- Keeps two 5 mm lever cheeks 12 mm apart on a shaft. The same piece serves two shafts of a switch's drive.
- Both shafts are 19 mm square at this place, with the corners left on a 25 mm circle.
- Between the cheeks a 10 mm thick link swings. On one of the shafts a 12 mm wide roller is also held between them.
- On one shaft an M8 bolt clamps cheeks and spacer together, and this clamping must not close the gap.
- The link's edge comes within 25 mm of a shaft's axis.
- The spacer turns with its shaft and carries no torque.
- Greased mechanism in a dusty indoor cubicle.
- Two per switch: 4,000 a year.

The link and the roller need a gap that stays at 12 mm when the bolt is tightened, so a solid ring of that length stands between the cheeks.

It carries only compression. Free-cutting steel is therefore strong enough, and it suits a part that is turned and bored from bar in thousands. It is zinc plated against the cubicle's damp and dust.

The bore is round, 25.2 mm, and centres on the four corners of the square with 0.2 mm of play. A square hole would add work and do nothing, because the ring passes no torque.

At 32 mm outside, the ring has a wall of 3.4 mm and about 256 mm² of face against each cheek. Its radius of 16 mm stays nearly 9 mm inside the path of the link.

The model, in FreeCAD:

```python
"""Cheek spacer."""

import FreeCAD as App
import Part
from FreeCAD import Vector

EDGE = 0.5
SHAFT_D = 25
ROLLER_W = 12
SHAFT_BORE = SHAFT_D + 0.2
CHEEK_SPACER = [(32, ROLLER_W)]

d, length = CHEEK_SPACER[0]
bore = SHAFT_BORE

piece = Part.makeCylinder(d / 2, length)
edges = [e for e in piece.Edges if isinstance(e.Curve, Part.Circle)]
piece = piece.makeChamfer(EDGE, edges)
piece = piece.cut(Part.makeCylinder(bore / 2, length + 2, Vector(0, 0, -1)))

result = piece
Part.show(result)
```
